We need a cover that holds a steel weight down inside the debris tray of a pool robot and leaves a smooth surface to rinse. Four per robot, 200,000 a year.

Take the weight's axis at the tray's floor as datum. The weight is Ø28 x 24 mm with a Ø8 bore, and has a mass of 108 g. It fits over a Ø7.6 post that ends 23.9 mm up and is cored for a 2.9 mm thread-forming screw.

The tray's outer wall passes 16.4 mm outward of the axis, curved about the tray's centre 124.8 mm inward. On one side, left or right by position, a bay's wall curves round the weight at 17.5 mm radius, about a point 3 mm outward of the axis. One design must serve both hands.

The tray gets turned over and knocked out, under chlorinated water or in the sun. The weight must not rattle.

One central screw is enough if it clamps the steel and not the cover's rim. The case therefore ends 1 mm above the floor, and a pad under its roof lands on the weight at 24 mm. A flat pad would clear the post's end by only 0.1 mm. With ±0.1 mm on the post and ±0.1 mm on the weight, the post can stand 0.1 mm proud; a flat pad would then land on it and the weight would rattle. So the pad's underside has a recess round the screw hole, Ø8 mm and 0.3 mm deep. That leaves at least 0.2 mm over the post, and the pad lands on steel alone.

A single screw would let a round cover turn. I flatten the outer side to follow the tray's wall, about 0.6 mm from it, so the wall stops rotation. The sides swell to a 17 mm radius about a point 2.8 mm outward. That follows the bay's wall closely and leaves less of a corner for dirt. The plan is symmetrical, so one mould serves both hands.

It is injection moulded in ABS, with 1.4 mm walls and a rounded top edge that rinses clean. The inside has 0.6° of draft and clears the weight by at least 0.15 mm. The top stands 26 mm above the floor, so the case itself is 25 mm high.

CAD program (OpenSCAD, mm):

```openscad
// Ballast case.

$fn = 96;
eps = 0.01;

FINE_DRAFT = 0.6;  // degrees: on ribs, bores and deep cores
PLAY = 0.2;  // a side, on moulded running fits
CLEAR = 3.3;  // for a 2.9 screw
BALLAST_R = 124.8;
BALLAST_D = 28;
BALLAST_H = 24;
BALLAST_BORE = 8;
// the case swells outward from its weight, into the corner between bay and wall
CASE_R = 17;
CASE_OFFSET = 2.8;
CASE_H = 26;
CASE_FOOT = 1;
CASE_WALL = 1.4;

function lean(height, angle = FINE_DRAFT) = height * tan(angle);

CASE_BACK_R = BALLAST_D / 2 + PLAY + lean(BALLAST_H) + CASE_WALL;
CORNER_R = 6;

// A round boss or core pin, d across at z0.
module post(d, z0, z1, angle = FINE_DRAFT) {
    rotate_extrude()
        polygon([
            [0, z0],
            [d / 2, z0],
            [d / 2 - lean(abs(z1 - z0), angle), z1],
            [0, z1]
        ]);
}

// About the weight, with x outward: it follows the bay's wall, and the tray's wall flattens it.
module case_plan(inset = 0) {
    offset(r = CORNER_R - inset)
        offset(delta = -CORNER_R)
            intersection() {
                hull() {
                    circle(CASE_BACK_R);
                    translate([CASE_OFFSET, 0]) circle(CASE_R);
                }
                translate([-BALLAST_R, 0])
                    circle(BALLAST_R + CASE_BACK_R, $fn = 480);
            }
}

// The plan, true at z0, narrowing up to z1, with its top edge rounded by r.
module drafted(inset, z0, z1, r, steps = 8) {
    centre = inset + lean(z1 - r - z0) + r / cos(FINE_DRAFT);
    hull() {
        translate([0, 0, z0])
            linear_extrude(eps) case_plan(inset);
        for (i = [0:steps]) {
            a = FINE_DRAFT + (90 - FINE_DRAFT) * i / steps;
            translate([0, 0, z1 - r + r * sin(a) - eps])
                linear_extrude(eps) case_plan(centre - r * cos(a));
        }
    }
}

// One screw draws its pad down on the weight, and the tray's wall keeps it from turning.
module ballast_case() {
    difference() {
        union() {
            difference() {
                drafted(0, CASE_FOOT, CASE_H, 0.9 + CASE_WALL);
                drafted(CASE_WALL, CASE_FOOT - eps, CASE_H - CASE_WALL, 0.9);
            }
            post(BALLAST_BORE + 6 + 2 * lean(eps, 60), CASE_H - CASE_WALL + eps, BALLAST_H, 60);
        }
        post(CLEAR, BALLAST_H - 1, CASE_H + 1, 0);
        post(BALLAST_BORE, BALLAST_H - eps, BALLAST_H + 0.3);  // keeps the pad off the post's end
    }
}

ballast_case();
```
